A sweeper's side brush hangs on two parallel links, and the links hang on this part. It turns with the arm's upright pivot block when the brush meets a kerb.

Datum: the pivot's axis, heights from the ground, x forward. The block is 40 mm square, its rear face at x −20, from z 303 to 384. Fixed lugs above and below it have a radius of 18 mm about the axis and must stay clear as the arm turns 30°.

The link pins are 10 mm in diameter and lie across the machine at x −46, z 293 and 393. Each pair of links is 60.5 mm wide over its bushes, with ends of 12 mm radius. A lift actuator also sits on the upper pin, between the links. It raises the brush by pulling, down and to the rear on this pin, with up to 1,000 N. The brush unit weighs 10 kg, its centre 300 mm behind the pivot.

Road spray and grit. Quantity: 200 a year.

Both pins need support on each side of the links, and the pivot block offers one flat face. A U-shaped channel does both jobs in one piece: 4 mm S235, laser-cut and folded twice, welded to the block by its web and powder coated.

The walls stand 62 mm apart inside, which leaves 1.5 mm of play over the bushes. The web's outer face lies at x −20, 2 mm clear of the fixed lugs at every angle. Its inner face is 10 mm from the link ends, so the 5 mm bend radius doesn't touch them.

The pin holes are 10.2 mm, drilled through both walls after folding so that they line up. Their centres lie 15 mm from the open edge and 16 mm from the ends. The actuator's 1,000 N splits over two walls: 500 / (10 × 4) = 12.5 MPa of bearing pressure. The channel is 132 mm tall, set by the two pins and those margins.

The model, in build123d:

```python
"""Swing channel."""

import math
from build123d import *

THICK = 4
BEND_R = {1.2: 1.5, 1.5: 1.5, 2: 2.5, 2.5: 3, 3: 3.5, 4: 5}  # inside radius by thickness
PIN_HOLE = 10.2
KNUCKLE = 40
LINK_X = -46
LINK_Z = (293, 393)
CHEEK_Y = 31
X, Y, Z = Vector(1, 0, 0), Vector(0, 1, 0), Vector(0, 0, 1)
UP = (Align.CENTER, Align.CENTER, Align.MIN)
CUT = Mode.SUBTRACT


def at(x, y, z, axis=Z):
    """A place whose z points along axis. Along -Y its x and y are those of the side view."""
    return Plane((x, y, z), Y if abs(axis.X) > 0.99 else X, axis).location


def on(place, points, z=0, under=False):
    """Places at points of a face, raised by z; under: turned over."""
    return [place * Pos(x, y, z) * Rot(180 * under, 0, 0) for x, y in points]


DATUM = Location()


def outline(corners):
    """A face inside corners (x, y) or (x, y, radius)."""
    runs = []
    for before, corner, after in zip(corners[-1:] + corners[:-1], corners, corners[1:] + corners[:1]):
        point, radius = Vector(corner[:2]), corner[2] if len(corner) > 2 else 0
        back, ahead = (Vector(before[:2]) - point).normalized(), (Vector(after[:2]) - point).normalized()
        half = math.radians(back.get_angle(ahead)) / 2
        reach = radius / math.tan(half)
        runs.append([point + back * reach, point + (back + ahead).normalized() * (radius / math.sin(half) - radius), point + ahead * reach] if radius else [point])
    with BuildSketch() as sketch:
        with BuildLine():
            for run, following in zip(runs, runs[1:] + runs[:1]):
                if len(run) == 3:
                    ThreePointArc(*run)
                if (run[-1] - following[0]).length > 1e-6:
                    Line(run[-1], following[0])
        make_face()
    return sketch.sketch


def folded(line, thickness):
    """The section of a folded sheet that lies to the left of line. A third number in a corner is its inside radius."""
    points = [Vector(p[:2]) for p in line]
    ways = [(b - a).normalized() for a, b in zip(points, points[1:])]
    near, far = [], []
    for corner, point, before, after in zip(line, points, ways[:1] + ways, ways + ways[-1:]):
        turn = before.cross(after).Z
        inside = (corner[2] if len(corner) > 2 else BEND_R[thickness]) if abs(turn) > 1e-9 else 0
        other = point + Z.cross(before + after) * (thickness / (1 + before.dot(after)))
        near.append((point.X, point.Y, inside + thickness * (turn > 1e-9)))
        far.append((other.X, other.Y, inside + thickness * (turn < -1e-9)))
    return outline(near + far[::-1])


def rod(diameter, start, end, points=((0, 0),), place=DATUM, mode=Mode.ADD):
    """Cylinders along z of place."""
    with Locations(*on(place, points, start)):
        Cylinder(diameter / 2, end - start, align=UP, mode=mode)


with BuildPart() as channel:
    with BuildSketch(Plane.XY.offset(LINK_Z[0] - 16)):
        side = CHEEK_Y + THICK
        add(folded([(LINK_X - 15, -side), (-KNUCKLE / 2, -side), (-KNUCKLE / 2, side), (LINK_X - 15, side)], THICK))
    extrude(amount=LINK_Z[1] - LINK_Z[0] + 32)
    rod(PIN_HOLE, -40, 40, [(LINK_X, z) for z in LINK_Z], at(0, 0, 0, -Y), CUT)

result = channel.part
```
